Position lamps on a drone's motor pods tell the pilot which way it faces. This is the cover that closes one lamp window and colours its light.

- The pod is a 110 mm cylinder with a 2 mm wall. Its window is a rounded trapezoid, 46 mm along the edge nearest the motor, 34 mm along the other, 15 mm high, with 3.5 mm corners.
- A flat circuit board with white LEDs stands behind the window, its outer face 43.6 mm from the pod's axis. One 2.9 mm self-tapping screw, 9.5 mm long, comes through it, 4 mm from the window's centre on the side away from the motor, and must find a hold here.
- The motor's flange begins 13 mm from the window's centre.
- Hose water must stay out, and the pod has to meet IP67. Sunlight and knocks from handling.
- 240 a year in green, and 240 of the same form in red.

The cover must pass coloured light, survive knocks, seal a curved window and hold a board. Tinted polycarbonate does all four, and 480 pieces a year from one small mould justify moulding. It must be a UV-stabilised grade, since sunlight yellows the plain one and makes it brittle.

The outer lens overlaps the window by nearly 2 mm all round and lies on the pod's curve, which gives the sealant a continuous land. It stands 3.5 mm proud. Its upper edge is 9.5 mm from the centre, so it clears the motor's flange.

A raised rim behind it drops into the window with 0.1 to 0.2 mm clearance a side and centres the part. The back is cored out, which leaves about 3.5 mm of lens and a rim about 2 mm thick, without a heavy block that would sink.

A boss reaches back to the board's face, with a 2.3 mm hole 9.5 mm deep for the screw. Boss and walls are tapered to leave the mould, which parts on the face that lies on the pod.

The model, in CadQuery:

```python
"""Green lens. On the pod's axis, at the middle of its window."""

import cadquery as cq

POD_R = 55
POD_HALF = 30
POD_WALL = 2
LAMP_Z, LAMP_WIDE, LAMP_NARROW, LAMP_H, LAMP_CORNER, LAMP_RIM, LAMP_BULGE = 17, 50, 38, 19, 5.5, 2, 3.5
LAMP_BOARD_X = 42
LAMP_SCREW_Z = 13
BOARD_T = 1.6


def sleeve(outer, bore, length):
    """A plain tube, washer or ring, standing on z = 0."""
    return cq.Workplane("XY").circle(outer / 2).circle(bore / 2).extrude(length)


def lamp_outline(inset):
    """A rounded trapezoid, with its wide edge toward +y and the motor."""
    wide, narrow, high = (size / 2 - LAMP_CORNER for size in (LAMP_WIDE, LAMP_NARROW, LAMP_H))
    return (
        cq.Workplane("YZ")
        .workplane(offset=POD_R - 8)
        .polyline([(wide, high), (-wide, high), (-narrow, -high), (narrow, -high)])
        .close()
        .offset2D(LAMP_CORNER - inset, "arc")
    )


def in_pod(ring):
    """Centre a ring on the pod, with its seam to the rear."""
    return ring.rotate((0, 0, 0), (0, 0, 1), 180).translate((0, 0, -POD_HALF))


plug = lamp_outline(LAMP_RIM + 0.25).extrude(12, taper=-1).intersect(
    in_pod(sleeve(2 * (POD_R + 1), 2 * (POD_R - POD_WALL), 2 * POD_HALF))
)
cap = lamp_outline(0).extrude(12, taper=1).intersect(
    in_pod(sleeve(2 * (POD_R + LAMP_BULGE), 2 * POD_R, 2 * POD_HALF))
)

# cored out behind
core = lamp_outline(LAMP_RIM + 2.25).extrude(12, taper=1).intersect(
    in_pod(cq.Workplane("XY").circle(POD_R).extrude(2 * POD_HALF))
)

# boss for the lamp board
boss_at = cq.Vector(LAMP_BOARD_X + BOARD_T, 0, LAMP_SCREW_Z - LAMP_Z)
boss = cq.Workplane(obj=cq.Solid.makeCone(2.95, 3.15, 12, boss_at, cq.Vector(1, 0, 0)))
pilot = cq.Workplane("YZ", origin=boss_at.toTuple()).circle(1.15).extrude(9.5)

result = plug.union(cap).cut(core).union(boss).cut(pilot)
```
